Under each motor of a drone sits a round speed controller with status lamps, and we need the cover that keeps rain off it while the lamps stay visible from the ground. Heights are below the aluminium pod's lower rim, which is 59 mm across. Inside the rim is a recess 54 mm in diameter and 1.4 mm deep. The board, 51 mm across, has its lower face at 1 mm and needs 9 mm of free height under its middle. Two M2.5 screws with 4.7 mm heads, 20.5 mm either side of centre, hold board and cover together. Steel sleeves on them, 3.8 mm across and 2 mm long, must carry the clamping force. A ring of 1.5 mm foam seals the rim when squeezed to 1.1. Condensation must get out. 1,200 a year.

Lamps behind a closed cover call for a translucent one, so it is a white polycarbonate bowl, injection moulded with a 1.5 mm floor and thicker sides. The knee is rounded at 6 mm outside and 4.5 mm inside.

A spigot of 53.7 mm centres it in the 54 mm recess. Outside that, a 56.5 mm rim faces the pod across the foam's 1.1 mm gap. The bowl reaches 12 mm below the pod and leaves 9.5 mm under the board's middle.

Polycarbonate creeps under a screw head, so the cover isn't in the clamped stack. Each screw sits in a drafted well, and the well's floor is 1.9 mm thick round a 2 mm steel sleeve. The head tightens on the sleeve, and the cover keeps 0.1 mm of play, which the foam takes up. The wells are 5.2 mm at their narrowest, for heads of 4.7 mm.

A 1.5 mm hole at the lowest point lets condensation out as vapour when the board warms the bowl. There is little of it: about 15 cm³ of air at 30 g/m³, saturated at 30 °C, carries 0.5 mg of water. The hole won't drain a puddle, because surface tension can hold nearly 20 mm of water over it, so keeping rain out is up to the foam.

CAD program (CadQuery, mm):

```python
"""Light cover, as mounted: z points up, and the pod's lower rim is at z = -2."""

import math

import cadquery as cq

SEAM_GAP = 1.1
BOARD_T = 1.6
MOUNT_BOTTOM = -2
UNDER_D, UNDER_Z = 54, -0.6
CAP_SCREW_Y = 20.5
ESC_BOSS_H = 0.8
ESC_TOP = UNDER_Z - ESC_BOSS_H
CAP_D, CAP_BOTTOM, CAP_WALL, CAP_ROUND, CAP_WELL_D = 56.5, -14, 1.5, 6, 5.2
CAP_RIM_Z = MOUNT_BOTTOM - SEAM_GAP
LIMITER_D, LIMITER_L, WEEP_D = 3.8, 2, 1.5  # the screws clamp the board through steel sleeves, not through the cover
CAP_SEAT_Z = ESC_TOP - BOARD_T - LIMITER_L


def cap_form(inside):
    """The light cover's outer shape, or the room in it."""
    rim, spigot = CAP_D / 2, UNDER_D / 2 - 0.15
    if inside:
        points, knee = [(0, UNDER_Z), (spigot - 1.05, UNDER_Z), (rim - 1.2 - CAP_WALL, -10.5 + CAP_WALL), (0, CAP_BOTTOM + CAP_WALL)], CAP_ROUND - CAP_WALL
    else:
        points, knee = [(0, ESC_TOP), (spigot - 0.05, ESC_TOP), (spigot, CAP_RIM_Z), (rim, CAP_RIM_Z), (rim - 1.2, -10.5), (0, CAP_BOTTOM)], CAP_ROUND

    # the bottom is a shallow dome, level at the axis
    knee_r, knee_z = points[-2]
    bottom = points[-1][1]
    rise = knee_z - bottom
    dome_r = (knee_r**2 + rise**2) / (2 * rise)
    half = math.atan2(rise, knee_r)
    middle = (dome_r * math.sin(half), bottom + dome_r * (1 - math.cos(half)))

    return (
        cq.Workplane("XZ")
        .polyline(points[:-1])
        .threePointArc(middle, points[-1])
        .close()
        .revolve(360, (0, 0), (0, 1))
        .edges(cq.selectors.NearestToPointSelector((0, 0, knee_z)))
        .fillet(knee)
    )


def cap_posts():
    top = CAP_SEAT_Z + LIMITER_L - 0.1
    post = cq.Solid.makeCone(
        CAP_WELL_D / 2 + 1.45, CAP_WELL_D / 2 + 1.2, 12, pnt=cq.Vector(0, CAP_SCREW_Y, top - 12)
    )
    return cq.Workplane(obj=post).mirror("XZ", union=True)


def cap_wells():
    well = cq.Solid.makeCone(
        CAP_WELL_D / 2 + 0.25, CAP_WELL_D / 2, 12, pnt=cq.Vector(0, CAP_SCREW_Y, CAP_SEAT_Z - 12)
    )
    sleeve = (
        cq.Workplane("XY", origin=(0, CAP_SCREW_Y, CAP_SEAT_Z))
        .circle(LIMITER_D / 2 + 0.05)
        .extrude(LIMITER_L)
    )
    return cq.Workplane(obj=well).union(sleeve).mirror("XZ", union=True)


# lets dew out
weep = cq.Workplane("XY", origin=(0, 0, CAP_BOTTOM)).circle(WEEP_D / 2).extrude(2 * CAP_WALL)

cover = (
    cap_form(False)
    .cut(cap_form(True).cut(cap_posts()))
    .cut(cap_wells())
    .cut(weep)
)

result = cover
```
